- Closes the rear of a stack of switch decks and takes the clamping nuts. One per switch, 30,000 a year.
- Depths are from the joint with the last deck, positions from the shaft axis.
- The deck has sockets, 6.8 mm across and 4.7 mm deep, round M4 tie rods at 23 mm left and right. The rods end at 9.2 mm depth and carry 9 mm washers.
- Two brass contacts, one left and one right, 2 mm thick, stick out to 2.65 mm depth and must be held fast. Their outer faces are 14.3 mm above the axis, from 4.5 to 11.5 mm sideways, then slope 20° inward. The pole place below the axis is empty.
- Between the contacts a follower, 4 mm wide, slides up and down with the contact bridge. It reaches 1.85 mm depth and must be guided.
- The deck's chamber walls, 0.9 mm thick, also reach 1.85 mm depth.
- A 12.2 mm cam hub turns to 3.45 mm depth. The steel shaft inside it ends at 5.75 mm, with a 12 mm retaining ring.
- Label strips, 1.7 mm thick, lie in grooves on both sides. Their tails are 7.6 mm wide, their front parts 9 mm at the back; they must not slide out.
- Arcs occur in front of it; at most 12 mm deep.

The cover has to finish the last deck's chambers as well as close them, so its front carries lips 2 mm deep and tapered grooves for the contacts. Tightening the rods wedges the brass edges into those grooves. Spigots of 6.6 mm enter the deck's sockets, line up the joint and sleeve the rods. Rails 4.3 mm apart guide the follower.

I mould it in flame-retardant glass-filled PA6, 5.7 mm thick. The rear is cored to leave a 2.4 mm floor, with flat seats for the washers.

Only the centre needs more depth. A blind 12.6 mm bore, 6.05 mm deep, bears the cam hub, hides the ring and leaves 0.3 mm behind the shaft. Its closed end also keeps fingers and wires off the shaft.

The side grooves are 7.8 mm wide with straight sides. The strips' tails pass, but their 9 mm dovetails cannot, so the cover locks both strips without any fastener.

CAD program (FreeCAD, mm):

```python
"""End cover. z = 0 is the joint with the last deck; z points forward into the deck, so depths are negative."""

import math

import FreeCAD as App
import Part
from FreeCAD import Vector

DRAFT, WALL, END_PLAY = 0.75, 2, 0.15
BORE = 12.6
GROOVE_W = 0.75
SHAFT_END = 1.5
DETENT_L = 23
WAFER_D = 62
FLAT = 29.4
PITCH = 18.1
COVER_H = 5.7
LIP, FLOOR, FLUTE, FLUTE_FROM, FLUTE_TO, SLOT_FROM, SLOT_TO = 2, 3, 1, 14.3, 19, 26.3, 28.4
RECESS_X, RECESS_Y = 13.8, 6.1
STRIP_W = 7.6
STRIP_T = 1.7
CHAMBER_X, CHAMBER_R, LAP, CAM_ROOM, CAM_WALL, PHASE_WALL = 11.9, 28.4, 0.9, 11.6, 1.2, 2.6
RAIL_W, RAIL_H, NECK_Y, SPRING_WALL, SEAT, SEAT_TAPER, LEAD_IN = 1.9, 1.5, 13.8, 28.7, 0.8, 15, 0.4
TIE_PITCH = 46
TIE_HOLE = 4.3
SPIGOT = 6.6
SPIGOT_H = 4.5
COVER_FLOOR = 2.4
CAM_R = 11.3
FOLLOWER_W = 4
LIFT = 3.6
WEAR = 0.7
CONTACT_Y = 14.3
CONTACT_T = 2
CONTACT_FROM = 4.5
KNEE_X = 11.5
SLOPE = 20
LEG = 11.8
TERMINAL_L = 12
BRIDGE_T = 2
TIP_H = 0.9
LEAN = (PITCH - LIP - FLOOR) * math.tan(math.radians(DRAFT))
CAM_ROOT = CAM_R - LIFT - WEAR
BRIDGE_Y = CONTACT_Y + 2 * TIP_H + LIFT
KNEE = App.Placement(Vector(KNEE_X, CONTACT_Y, 0), App.Rotation(Vector(0, 0, 1), -SLOPE))  # x runs down the terminal's face
COVER_Z = -DETENT_L - 2 * PITCH
GROOVE_Z = COVER_Z - LIP - FLOOR / 2 - GROOVE_W
SHAFT_REAR = GROOVE_Z - SHAFT_END
CONTACT_SPRING = {"wire": 1, "outer": 11, "active_coils": 3.5, "free_length": 17.8, "fitted_length": SPRING_WALL - BRIDGE_Y - BRIDGE_T}
TIES = (-TIE_PITCH / 2, TIE_PITCH / 2)


def block(x0, x1, y0, y1, z=-LIP, h=LIP):
    return Part.makeBox(x1 - x0, y1 - y0, h, Vector(x0, y0, z))


def disc(r, z=-LIP, h=LIP):
    return Part.makeCylinder(r, h, Vector(0, 0, z))


def blank(outline, z):
    """A wire from its corners (x, y, radius)."""
    corners = [Vector(x, y, z) for x, y, r in outline]
    rounded = []
    for i, (x, y, r) in enumerate(outline):
        c = corners[i]
        if r:
            u = (corners[i - 1] - c).normalize()
            v = (corners[(i + 1) % len(corners)] - c).normalize()
            w = (u + v).normalize()
            half = u.getAngle(v) / 2
            reach = r / math.tan(half)
            rounded.append((c + u * reach, c + w * (r / math.sin(half) - r), c + v * reach))
        else:
            rounded.append((c,))
    edges = []
    for before, ends in zip(rounded[-1:] + rounded[:-1], rounded):
        edges.append(Part.LineSegment(before[-1], ends[0]).toShape())
        if len(ends) == 3:
            edges.append(Part.Arc(*ends).toShape())
    return Part.Wire(edges)


def tie_holes(z):
    """They widen both ways from the parting at z."""
    r = TIE_HOLE / 2
    cones = [
        Part.makeCone(r, r + PITCH * math.tan(math.radians(DRAFT)), PITCH, Vector(x, 0, z), Vector(0, 0, way))
        for x in TIES
        for way in (1, -1)
    ]
    return cones[0].multiFuse(cones[1:])


def spigots():
    """They line up the joint before the contacts meet their grooves, and sleeve the tie rods there"""
    r, h = SPIGOT / 2, SPIGOT_H
    shapes = []
    for x in TIES:
        s = Part.makeCone(r, r - h * math.tan(math.radians(DRAFT)), h, Vector(x, 0, 0))
        shapes.append(s.makeChamfer(LEAD_IN, [e for e in s.Edges if e.BoundBox.ZMin > h - 0.01]))
    return shapes


def quartered(shape):
    """A solid and its mirror images in the other three quadrants."""
    half = shape.fuse(shape.mirror(Vector(0, 0, 0), Vector(1, 0, 0)))
    return half.fuse(half.mirror(Vector(0, 0, 0), Vector(0, 1, 0)))


def contact_section(z, play=0):
    """A fixed contact seen along the shaft: a level tongue and a sloping terminal leg."""
    t = CONTACT_T
    bend = math.tan(math.radians(SLOPE / 2))
    corners = [((t + play) * bend, -t - play, t - play), (LEG + play, -t - play, 0), (LEG + play, play, 0), (-play * bend, play, 2 * t + play)]
    leg = [(KNEE.multVec(Vector(x, y, 0)), r) for x, y, r in corners]
    return blank([(CONTACT_FROM - play, CONTACT_Y + play, 0), (CONTACT_FROM - play, CONTACT_Y - t - play, 0), *[(v.x, v.y, r) for v, r in leg]], z)


def chambers(wider=0):
    corner = block(0, CHAMBER_X + wider, CONTACT_Y - CONTACT_T, WAFER_D)
    return quartered(corner).common(disc(CHAMBER_R + wider))


def wafer_pockets(wider=0):
    """Terminal recesses, a chamber for each pole place and the cam's own room, all in front of the floor."""
    slot = FOLLOWER_W + 2 * (END_PLAY + 0.2)
    terminal = block(RECESS_X, RECESS_X + FLAT, RECESS_Y, RECESS_Y + FLAT)
    # the ledge under the terminal, hollow for the screw's end
    ledge = block(0, LEG, -TERMINAL_L, 0)
    hollow = block(1.2 - LEG, LEG - 1.2, -TERMINAL_L, 0)
    gap = block(-LEG - 0.5, LEG + 0.5, -CONTACT_T - LEAN - 0.1, LEAN + 0.1)
    terminal = terminal.cut(ledge.transformed(KNEE.toMatrix()))
    terminal = terminal.multiFuse([s.transformed(KNEE.toMatrix()) for s in (hollow, gap)])

    x, y = CONTACT_SPRING["outer"] / 2 + 0.35, SPRING_WALL + LEAN
    pockets = quartered(terminal).multiFuse([chambers(wider), block(-x, x, -y, y)])  # spring seats
    # walls between the poles and round the cam; each follower plugs its neck
    pockets = pockets.cut(block(-WAFER_D / 2, WAFER_D / 2, -PHASE_WALL / 2, PHASE_WALL / 2))
    pockets = pockets.cut(disc(CAM_ROOM + CAM_WALL))
    x = slot / 2 + CAM_WALL
    pockets = pockets.cut(block(-x, x, -NECK_Y, NECK_Y))
    pockets = pockets.multiFuse([block(-slot / 2, slot / 2, -BRIDGE_Y, BRIDGE_Y), disc(CAM_ROOM)])
    return pockets.removeSplitter()


def outline(z, inset=0):
    """A round with two flats, and a groove in each flat."""
    r, x = WAFER_D / 2 - inset, FLAT - inset
    y = math.sqrt(r**2 - x**2)
    a, b = STRIP_W / 2 + 0.1 + inset, x - STRIP_T - 0.05
    side = [(x, -y), (x, -a), (b, -a), (b, a), (x, a), (x, y)]
    right = Part.makePolygon([Vector(u, v, z) for u, v in side])
    left = Part.makePolygon([Vector(-u, -v, z) for u, v in side])
    top = Part.Arc(Vector(x, y, z), Vector(0, r, z), Vector(-x, y, z)).toShape()
    bottom = Part.Arc(Vector(-x, -y, z), Vector(0, -r, z), Vector(x, -y, z)).toShape()
    return Part.Wire(right.Edges + [top] + left.Edges + [bottom])


def deck(length):
    """What the cover shares with the decks: outline, side grooves, front lips, flutes, seats and spigots."""
    z = -LIP - FLUTE
    body = Part.Face(outline(z)).extrude(Vector(0, 0, -z))
    inset = (length + z) * math.tan(math.radians(DRAFT))
    body = body.fuse(Part.makeLoft([outline(z), outline(-length, inset)], True, True))
    body = body.cut(wafer_pockets(LAP + END_PLAY))
    body = body.cut(flutes(-LIP)).cut(seats(-LIP))
    body = body.multiFuse([rails(-LIP)] + spigots())
    return body.cut(tie_holes(z)).removeSplitter()


def flutes(z):
    """Upright grooves in the face of the fins at z: a rounded one above the terminal, and a square one further out."""
    y = RECESS_Y + 0.3
    x = FLUTE_FROM
    corners = [(x + 2, z - FLUTE), (x, z - FLUTE), (x, z + FLUTE), (x + 2, z + FLUTE)]
    edges = Part.makePolygon([Vector(u, y, v) for u, v in corners]).Edges
    run = FLUTE_TO - x - 2
    r = (run**2 + FLUTE**2) / (2 * FLUTE)
    half = math.asin(run / r) / 2
    for s in (1, -1):
        middle = Vector(x + 2 + r * math.sin(half), y, z + s * (FLUTE - r * (1 - math.cos(half))))
        edges.append(Part.Arc(Vector(x + 2, y, z + s * FLUTE), middle, Vector(FLUTE_TO, y, z)).toShape())
    rounded = Part.Face(Part.Wire(edges)).extrude(Vector(0, WAFER_D / 2, 0))

    corners = [(SLOT_FROM - FLUTE / 2, z), (SLOT_FROM, z - FLUTE), (SLOT_TO, z - FLUTE), (SLOT_TO, z + FLUTE), (SLOT_FROM, z + FLUTE)]
    square = Part.makePolygon([Vector(u, y, v) for u, v in corners + corners[:1]])
    square = Part.Face(square).extrude(Vector(0, WAFER_D / 2, 0))

    ledge = block(0, LEG, 1.3 - LEG, 1.3, z - FLOOR / 2, FLOOR).transformed(KNEE.toMatrix())
    return quartered(rounded.fuse(square).cut(ledge))


def seats(floor):
    """Tapered grooves in a floor. The tie rods wedge the rear edge of each fixed contact into them, from tongue to terminal"""
    sections = [
        contact_section(floor + z, play)
        for z, play in ((-SEAT, -0.06), (0, SEAT * math.tan(math.radians(SEAT_TAPER)) - 0.06))
    ]
    return quartered(Part.makeLoft(sections, True, True))


def rails(z):
    """They guide each follower below and above its bridge, and lengthen the way over the floor from line to load"""
    side = FOLLOWER_W / 2 + END_PLAY
    shapes = []
    for y0, y1 in ((CAM_ROOT + 1.5, CONTACT_Y + TIP_H), (BRIDGE_Y + BRIDGE_T + 0.7, SPRING_WALL + 0.5)):
        sections = []
        for h in (0, RAIL_H):
            d = h * math.tan(math.radians(DRAFT))
            a, b, c, e = side + d, side + RAIL_W - d, y0 + d, y1 - d
            sections.append(Part.makePolygon([Vector(u, v, z + h) for u, v in ((a, c), (b, c), (b, e), (a, e), (a, c))]))
        shapes.append(Part.makeLoft(sections, True, True))
    return quartered(shapes[0].fuse(shapes[1]))


def side_slots(width, z, h):
    """Slots from the tie rods out through the flats."""
    x, r = TIE_PITCH / 2, width / 2
    end = Part.Arc(Vector(x, r, z), Vector(x - r, 0, z), Vector(x, -r, z)).toShape()
    sides = Part.makePolygon([Vector(x, -r, z), Vector(x + 12, -r, z), Vector(x + 12, r, z), Vector(x, r, z)])
    slot = Part.Face(Part.Wire([end] + sides.Edges)).extrude(Vector(0, 0, h))
    return slot.fuse(slot.mirror(Vector(0, 0, 0), Vector(1, 0, 0)))


depth = COVER_Z - SHAFT_REAR + 0.3
cover = deck(COVER_H)

# coring
core_h = COVER_H - LIP - COVER_FLOOR
core_x = FLAT - 2 * WALL
coring = disc(WAFER_D / 2 - WALL, -COVER_H, core_h)
coring = coring.cut(side_slots(12, -COVER_H, core_h))
coring = coring.common(block(-core_x, core_x, -WAFER_D / 2, WAFER_D / 2, -COVER_H, core_h))
coring = coring.fuse(side_slots(9.4, -COVER_H, core_h))  # seats of the tie rods' washers
cover = cover.cut(coring)

# blind bearing
bearing_r, bearing_h = BORE / 2 + WALL, depth - LIP
bearing = Part.makeCone(bearing_r, bearing_r - bearing_h * math.tan(math.radians(1)), bearing_h, Vector(0, 0, -LIP - WALL), Vector(0, 0, -1))
cover = cover.fuse(bearing)
cover = cover.cut(disc(BORE / 2, -depth, depth))

result = cover.removeSplitter()
Part.show(result)
```
